- Rotor shaft of a servo motor that drives a gearbox, up to 3,000 rpm.
- Datum: z 0 at the motor's mounting face, counting rearward; front end at z -16, rear end at z 352.
- Front: takes a gear pinion's 20 mm shank, 24 mm long, pressed in, with a 5 × 26 cross pin at z -8.
- Seal lip for 28 mm at z 0.
- Ball bearings: 30 bore at z 11 to 27, 25 bore at z 330 to 345.
- Rotor core: 40 bore, z 64 to 244, pressed on.
- Brake hub: 30 bore, z 280 to 304, key 8 × 7 × 20.
- Encoder: 1:10 taper, 9.25 mm at the rear end, M5 centre screw.
- Worst load: 50 N m, with 2.75 kN across and 0.7 kN along the axis at the pinion, z -35.
- 400 a year.

Everything slides on from one end or the other, so the diameters step up to a 46 mm collar behind the rotor core. Core and front bearing come from the front; brake hub and rear bearing come from the rear. Retaining-ring grooves at z 9.4 and 304 lock the front bearing and the hub.

No teeth are cut on this shaft, so C45 is enough. It is turned, with the seal track hardened and the seats ground.

The front end is a 20 mm socket in a 28 mm nose, which leaves 4 mm of wall. Of its plain sections the rear end of that nose, at z 6.5, is stressed most: the pinion's force, 41.5 mm ahead of it and with its thrust at a pitch radius of 19.4 mm, bends it with about 120 N m, or 120,000 / 1,590 = 75 MPa before the notch.

The socket is 26 mm deep, so the shank seats on its shoulder and not on the floor. A 1.2 mm chamfer at the mouth gives the shank's fillet room.

The part in build123d (millimetres):

```python
"""Motor shaft."""

from collections import namedtuple
from functools import cache
from math import hypot, radians, tan
from build123d import *

EDGE = 0.5  # lead-in chamfer
SNUG, TIGHT = 0.01, 0.02  # k5 under a ball bearing, m5 under the brake hub
ROTOR_PRESS = 0.05
OVER = Rot(180, 0, 0)
DOWN = (Align.CENTER, Align.CENTER, Align.MAX)
Bearing = namedtuple("Bearing", "bore d width cup rollers")
Ring = namedtuple("Ring", "seat groove thick slot radial lug")
Key = namedtuple("Key", "width height length sunk seat z")
FRONT_BEARING = Bearing(30, 62, 16, 16, 9)  # 6206
REAR_BEARING = Bearing(25, 52, 15, 15, 9)  # 6205
RING_30 = Ring(30, 28.6, 1.5, 1.6, 3.5, 5)
BRAKE_KEY = Key(8, 7, 20, 4, 30, 292)
BODY_END = 338
MOTOR_SEAL = (28, 47, 7)
FRONT_BEARING_Z = 11
STACK_FROM = 64
STACK_TO = 244
CORE_BORE = 40
REAR_BEARING_Z = -8
BRAKE_HUB = (280, 304)
SHAFT_END, TAPER, ENCODER_THREAD_DEPTH = 352, (9.25, 8.25, 10), 23  # 1:10 encoder taper


def steps(start, *rest):
    """Cylinders (d, from, to) in a row, from the start and each one's (d, end)."""
    return [(d, z0, z1) for z0, (d, z1) in zip([start] + [z for _, z in rest], rest)]


SHAFT_NOSE = -16
SHANK_D = 20
SHANK_END = 8
SOCKET_EDGE = 1.2
CROSS_PIN = (5, 26, -8)
MOTOR_SHAFT = steps(SHAFT_NOSE, (MOTOR_SEAL[0], 6.5), (FRONT_BEARING.bore + SNUG, FRONT_BEARING_Z + FRONT_BEARING.width), (37, STACK_FROM - 2), (CORE_BORE + ROTOR_PRESS, STACK_TO), (46, STACK_TO + 8),
                    (37, BRAKE_HUB[0]), (BRAKE_KEY.seat + TIGHT, BODY_END + REAR_BEARING_Z), (REAR_BEARING.bore + SNUG, SHAFT_END - 6), (22, SHAFT_END))
SHAFT_RINGS = (FRONT_BEARING_Z - RING_30.slot, BRAKE_HUB[1])
COARSE = {3: 0.5, 4: 0.7, 5: 0.8, 6: 1, 8: 1.25, 10: 1.5, 16: 2}


def contour(rows, inside=False, edge=EDGE, wide=()):
    """The (r, z) line along a row of cylinders, its outer corners chamfered; wide gives larger chamfers by their z."""
    out, line = -1 if inside else 1, []
    for k, (d, z0, z1) in enumerate(rows):
        a, b = (min(dict(wide).get(z, edge), max(out * (d - rows[n][0]) / 2, 0) if 0 <= n < len(rows) else d) for n, z in ((k - 1, z0), (k + 1, z1)))
        line += [(d / 2 - out * a, z0), (d / 2, z0 + a), (d / 2, z1 - b), (d / 2 - out * b, z1)]
    return [p for p, q in zip(line, [(-1, 0)] + line) if hypot(p[0] - q[0], p[1] - q[1]) > 1e-6]


def solid_line(line):
    return [(0, line[0][1]), *line, (0, line[-1][1])]


def half_section(points):
    """A closed (r, z) outline, ready to be revolved about z."""
    with BuildSketch(Plane.XZ) as section:
        with BuildLine():
            Polyline(*points, close=True)
        make_face()
    return section.sketch


def annulus(d, bore, z=0):
    with BuildSketch(Plane.XY.offset(z)) as ring:
        Circle(d / 2)
        Circle(bore / 2, mode=Mode.SUBTRACT)
    return ring.sketch


def drill_depth(thread, depth):
    """How deep the full diameter of a blind thread's core hole goes."""
    return depth + 2 * COARSE[thread]


def drill_point(d):
    return d / 2 * tan(radians(20))


@cache
def tapped_hole(thread, depth):
    """A blind thread below z = 0, with its core hole and the drill's point."""
    core, floor = (thread - COARSE[thread]) / 2, drill_depth(thread, depth)
    with BuildPart() as hole:
        revolve(half_section([(0, 0), (thread / 2 + 0.2, 0), (thread / 2, -0.2), (thread / 2, -depth), (core, -depth), (core, -floor), (0, -floor - drill_point(2 * core))]))
    return hole.part


@cache
def blind_hole(d, depth, edge=0.3):
    with BuildPart() as hole:
        revolve(half_section([(0, 0), (d / 2 + edge, 0), (d / 2, -edge), (d / 2, -depth), (0, -depth - drill_point(d))]))
    return hole.part


def keyseat(key):
    """The floor of a parallel key's seat, on the +x side of its shaft."""
    with BuildSketch(Plane.YZ.offset(key.seat / 2 - key.sunk)) as floor:
        with Locations((0, key.z)):
            SlotOverall(key.length, key.width, rotation=90)
    return floor.sketch


SOCKET_DEPTH = SHANK_END - SHAFT_NOSE + 2

wide, narrow, length = TAPER
with BuildPart() as shaft:
    revolve(half_section(solid_line(contour(MOTOR_SHAFT))))
    for z in SHAFT_RINGS:
        extrude(annulus(CORE_BORE, RING_30.groove, z), RING_30.slot, mode=Mode.SUBTRACT)
    with Locations(Pos(0, 0, SHAFT_NOSE) * OVER):
        add(blind_hole(SHANK_D, SOCKET_DEPTH, SOCKET_EDGE), mode=Mode.SUBTRACT)
    with Locations((0, 0, SHAFT_END)):
        add(tapped_hole(5, ENCODER_THREAD_DEPTH), mode=Mode.SUBTRACT)
        Cone(narrow / 2 - 0.1, wide / 2, length + 2, align=DOWN, mode=Mode.SUBTRACT)
    with Locations((0, 0, CROSS_PIN[2])):
        Cylinder(CROSS_PIN[0] / 2, CORE_BORE, rotation=(0, 90, 0), mode=Mode.SUBTRACT)
    extrude(keyseat(BRAKE_KEY), BRAKE_KEY.height, mode=Mode.SUBTRACT)

result = shaft.part
```
